When mechanics overhaul this helicopter drone, its left rear skin must come off without cutting any bond. Datum: midway between the masts, on the ground under the skids; x sideways, y aft, z up, mm.
- Runs from a hood at y 70 to a tail cone at y 1385, and meets the right half at x 0.
- Screwed through rubber grommets in 9 mm holes, y/z: 118/404, 260/610, 909/604, 1335/604.
- Goes on sideways over a tailplane 12 thick, y 950 to 1082, z 611, with its tip plate off.
- A lagged exhaust pipe, 86 across, rises out of the top between y 335 and 620.
- Pod posts with 22 mm feet at 260/560 and 260/700; hose fittings at 160/548 and 160/724; a landing-gear post 12 wide and 52 long at x 75, y 200, bolted on from below.
- Through the keel: a 6 mm aerial stalk at x 0, y 445; a 16 mm whip aerial at x 0, y 1215; a vent hose in a grommet, 9 mm hole, at x 92, y 244. On top, an M3 screw for cable ties at x 160, y 96.
- The electronics at y 128 to 232, z 454 to 502, need air and access, hidden behind a side pod.
- Sun and salt. 25 a year.

This is a long shallow half-body, 1,314 mm from end to end, open toward the middle. I thermoform it over a plug from 3 mm ASA sheet, which stretches about 1.5 times at the deepest section and so ends near the 2 mm drawn. It is light, stands sun, and needs no matched mould at this volume.

Since it goes on sideways, the tailplane's slot can stay closed all round, which keeps the slim tail stiff. It is 14 mm high and gives 1 mm of room above and below. The exhaust leaves through an opening 56 mm wide on this side of the middle, 13 mm clear of the lagging, because ASA softens in heat. Behind the pod a window of 108 × 136 mm, 66 mm above the electronics, airs them and lets a hand in. The pod posts pass through 24 mm holes, and the hose fittings through 22 mm ones. The landing-gear slot is closed, as that post is fitted from below afterwards; it has to come off again before the shell can. Four 5 mm holes drain the keel.

CAD program (CadQuery, mm):

```python
"""Port rear shell."""

import math
import cadquery as cq

X = cq.Vector(1, 0, 0)
Z = cq.Vector(0, 0, 1)
CLEAR = {3: 3.4, 4: 4.5, 5: 5.5, 6: 6.6, 8: 9}  # ISO 273 clearance holes


def bore(at, along, d, depth):
    return cq.Workplane(cq.Plane(origin=at, normal=along)).workplane(offset=-0.2).circle(d / 2).extrude(depth + 0.2)


def rounded(points, radius):
    return cq.Sketch().polygon([*points, points[0]]).vertices().fillet(radius)


SKIN = 2
RIM_DRAFT = 0.06
PAST = 8  # a half body runs so far past the middle, for trimming
GROMMET_HOLE = 9
HULL = (
    (-732, 405, 450, 22, 428, 2.4, 2.4, 0), (-726, 372, 472, 52, 428, 2.8, 2.6, 0), (-709, 348, 498, 78, 432, 3, 2.8, 0),
    (-677, 329, 538, 101, 442, 3.2, 3.1, 0), (-620, 311, 598, 124, 470, 3.7, 3.4, 0.01), (-540, 294, 658, 148, 520, 4.3, 3.5, 0.03),
    (-430, 281, 716, 172, 575, 5, 3.4, 0.05), (-300, 274, 761, 187, 625, 5.5, 3.2, 0.07), (-150, 272, 790, 196, 665, 6, 3.1, 0.09),
    (0, 272, 805, 198, 680, 6, 3.3, 0.1), (130, 273, 802, 194, 680, 6, 3.3, 0.1), (280, 280, 779, 170, 655, 5.6, 3, 0.11),
    (420, 312, 744, 122, 630, 4.2, 2.8, 0.16), (520, 378, 706, 86, 610, 3.2, 2.6, 0.14), (600, 474, 676, 64, 592, 2.6, 2.4, 0.05),
    (700, 510, 653, 54, 584, 2.4, 2.4, 0), (850, 517, 643, 50, 582, 2.4, 2.4, 0), (1400, 534, 640, 39, 585, 2.4, 2.4, 0),
    (1530, 546, 630, 30, 587, 2.3, 2.3, 0), (1575, 570, 606, 12, 588, 2.2, 2.2, 0))


def fairing(rows):
    """The length of a smooth run through the rows, and the function that gives the row at each place on it."""
    steps = [math.hypot(b[0] - a[0], 1.5 * max(abs(v - u) for u, v in zip(a[1:4], b[1:4]))) for a, b in zip(rows, rows[1:])]
    rates = [[(v - u) / h for u, v in zip(a, b)] for a, b, h in zip(rows, rows[1:], steps)]
    slopes = [rates[0], *([2 * p * q / (p + q) if p * q > 0 else 0 for p, q in zip(a, b)] for a, b in zip(rates, rates[1:])), rates[-1]]
    marks = [0]
    for step in steps:
        marks.append(marks[-1] + step)

    def row(s):
        k = min(max(sum(mark <= s for mark in marks) - 1, 0), len(steps) - 1)
        t, h = (s - marks[k]) / steps[k], steps[k]
        return [(1 + 2 * t) * (1 - t) ** 2 * a + t * (1 - t) ** 2 * h * p + t * t * (3 - 2 * t) * b + t * t * (t - 1) * h * q
                for a, b, p, q in zip(rows[k], rows[k + 1], slopes[k], slopes[k + 1])]
    return marks[-1], row


HULL_RUN, hull_row = fairing(HULL)


def skin_point(s, t):
    """The point of the port skin at run s and at t, which goes from -1 at the keel through 0 at the widest line to 1 at the crown."""
    y, bottom, top, half, waist, below, above, tuck = hull_row(s)
    n, high = (above, top - waist) if t > 0 else (below, bottom - waist)
    c, r = math.cos(t * math.pi / 2), abs(math.sin(t * math.pi / 2))
    size = (abs(c) ** n + r ** n) ** (1 / n)
    c, r = c / size, r / size
    x = (half + PAST) * c * (1 - tuck * r * r * (t < 0)) - PAST
    return cq.Vector(x, y + RIM_DRAFT * x * (1 - 2 * s / HULL_RUN) ** 7, waist + high * r - math.copysign(RIM_DRAFT, t) * x * r ** 3 * (1 - c))


def skin_normal(s, t):
    along = skin_point(s + 2, t) - skin_point(s - 2, t)
    return along.cross(skin_point(s, t + 0.004) - skin_point(s, t - 0.004)).normalized()


def hull(inset=0, sections=72):
    """The port half of a faired body, reaching a little past x = 0; with an inset, the same body so much smaller all round."""
    wires = []
    for i in range(sections):
        s, end = HULL_RUN * i / (sections - 1), {0: 1, sections - 1: -1}.get(i, 0)
        points = [skin_point(s, k / 12) - skin_normal(s, k / 12) * inset for k in range(-12, 13)]
        for k in (0, -1):
            points[k] = cq.Vector(-PAST - inset / 4, points[k].y, points[k].z)
        if end:
            points = [cq.Vector(p.x, HULL[-(end < 0)][0] + end * (inset + RIM_DRAFT * p.x), p.z) for p in points]
        rims = [cq.Vector(run.x, run.y, RIM_DRAFT * abs(run.x)) for run in (points[1] - points[0], points[-1] - points[-2])]
        wires.append(cq.Wire.assembleEdges([
            cq.Edge.makeSpline(points, tangents=rims, parameters=[float(k) for k in range(25)], scale=False),
            cq.Edge.makeLine(points[-1], points[0])]))
    return cq.Workplane(obj=cq.Solid.makeLoft(wires))


def crossing(rising, low, high):
    """Where a rising function passes zero."""
    for _ in range(24):
        middle = (low + high) / 2
        low, high = (low, middle) if rising(middle) > 0 else (middle, high)
    return low


def on_skin(y, z=None, x=None, crown=True):
    """The point and the normal of the port skin at y: at the height z, or so far out on the crown or the keel."""
    def across(s):
        if x is None:
            return crossing(lambda t: skin_point(s, t).z - z, -1, 1)
        return crossing(lambda t: x - skin_point(s, t).x, 0, 1) if crown else crossing(lambda t: skin_point(s, t).x - x, -1, 0)
    s = crossing(lambda s: skin_point(s, across(s)).y - y, 0, HULL_RUN)
    t = across(s)
    return skin_point(s, t), skin_normal(s, t)


CRADLE_Y = -250
REAR_FRAME_Y = 260
PIPE_D = 70
SHELL_POSTS = [(-282, 424), (-40, 383), (118, 404)]
UPPER_POST_ON = (REAR_FRAME_Y, 610)
BOW_Y = (-115, 200)
CLAMP_X = 75
BOOM_Z = 578
BOOM_D = 50
POST_FOOT = 22
POD_POSTS = [(CRADLE_Y, 503), (REAR_FRAME_Y, 560), (REAR_FRAME_Y, 700)]


def window(x0, x1, y0, y1, radius=10):
    return rounded([(x0, y0), (x1, y0), (x1, y1), (x0, y1)], radius)


TAIL_CAP_Y = 1385
BOOM_WHIP_Y = 1215
STAB_Y = (950, 1082)
STAB_T = 12
STAB_SEAT = BOOM_D / 2 + 2
STAB_Z = BOOM_Z + STAB_SEAT + STAB_T / 2


def slab(y0, y1, x0=0, x1=400):
    return cq.Workplane(origin=(x0, y0, 200)).box(x1 - x0, y1 - y0, 700, centered=False)


CLAMP_T = 12
CLAMP_HALF = 26
BOND_LINE = 0.15  # of adhesive between the hood's halves; the rear shell's are only screwed on, and come off for service
SEAM_Y, SEAM = 70, 0.8  # between hood and rear shell, behind the pods
BOW_SLOT = (CLAMP_T + 6, CLAMP_HALF + 4)
POST_CLEARANCE, NIPPLE_CLEARANCE, DRAIN_HOLE_X = POST_FOOT + 2, 22, (20, 104)
POD_NIPPLES = [(160, 548), (160, 724)]
REAR_SCREW_ON = on_skin(96, x=160)


def skin_hole(on, d=GROMMET_HOLE):
    at, normal = on
    return bore(at + normal * 3, normal * -1, d, 8)


def cross_hole(y, z, d):
    """Along x through the skin."""
    return bore(cq.Vector(on_skin(y, z)[0].x + d, y, z), X * -1, d, 2 * d + 4)


def drain_holes(*stations):
    return [bore(on_skin(y, x=x, crown=False)[0] - Z * 3, Z, 5, 8) for y in stations for x in DRAIN_HOLE_X]


REAR_DRAINS = drain_holes(110, 270)
VENT_ON = on_skin(244, x=92, crown=False)  # where a pod's vent hose ends, far from the tail pipe
FORMER_ON = [on_skin(909, 604), on_skin(1335, 604)]


def rear_holes():
    return [*REAR_DRAINS, *[skin_hole(on) for on in (VENT_ON, *FORMER_ON)], skin_hole(REAR_SCREW_ON, CLEAR[3]), cross_hole(*UPPER_POST_ON, GROMMET_HOLE),
            bore(on_skin(BOOM_WHIP_Y, x=0, crown=False)[0] - Z * 3, Z, 20, 12),
            *[cross_hole(y, z, GROMMET_HOLE) for y, z in SHELL_POSTS if y > SEAM_Y], *[cross_hole(y, z, POST_CLEARANCE) for y, z in POD_POSTS if y > SEAM_Y],
            *[cross_hole(y, z, NIPPLE_CLEARANCE) for y, z in POD_NIPPLES]]


def rear_keel_cuts():
    cuts = [window(CLAMP_X - BOW_SLOT[0] / 2, CLAMP_X + BOW_SLOT[0] / 2, BOW_Y[1] - BOW_SLOT[1], BOW_Y[1] + BOW_SLOT[1], 5), window(-20, 8, 415, 465, 6)]
    return [cq.Workplane("XY").placeSketch(cut).extrude(400) for cut in cuts]


def rear_top_cuts():
    """The tail pipe leaves through it."""
    cut = rounded([(-60, 335), (PIPE_D / 2 + 21, 335), (PIPE_D / 2 + 21, 510), (26, 620), (-60, 620)], 30)
    return [cq.Workplane("XY", origin=(0, 0, 630)).placeSketch(cut).extrude(200)]


def rear_side_cuts():
    """The stabiliser's slot; and behind each pod an opening that airs the bay and reaches autopilot, radio and turbine controller"""
    y0, y1, width = STAB_Y[0] + 6, STAB_Y[1] - 4, STAB_T + 2
    return [cq.Workplane("YZ").center((y0 + y1) / 2, STAB_Z).slot2D(y1 - y0 + width, width).extrude(250),
            cq.Workplane("YZ").placeSketch(window(100, 208, 568, 704, 20)).extrude(250)]


def rear_shell():
    half = hull().intersect(slab(SEAM_Y + SEAM, TAIL_CAP_Y, BOND_LINE / 2)).cut(hull(SKIN))
    for tool in [*rear_side_cuts(), *rear_top_cuts(), *rear_keel_cuts(), *rear_holes()]:
        half = half.cut(tool)
    return half


result = rear_shell()
```
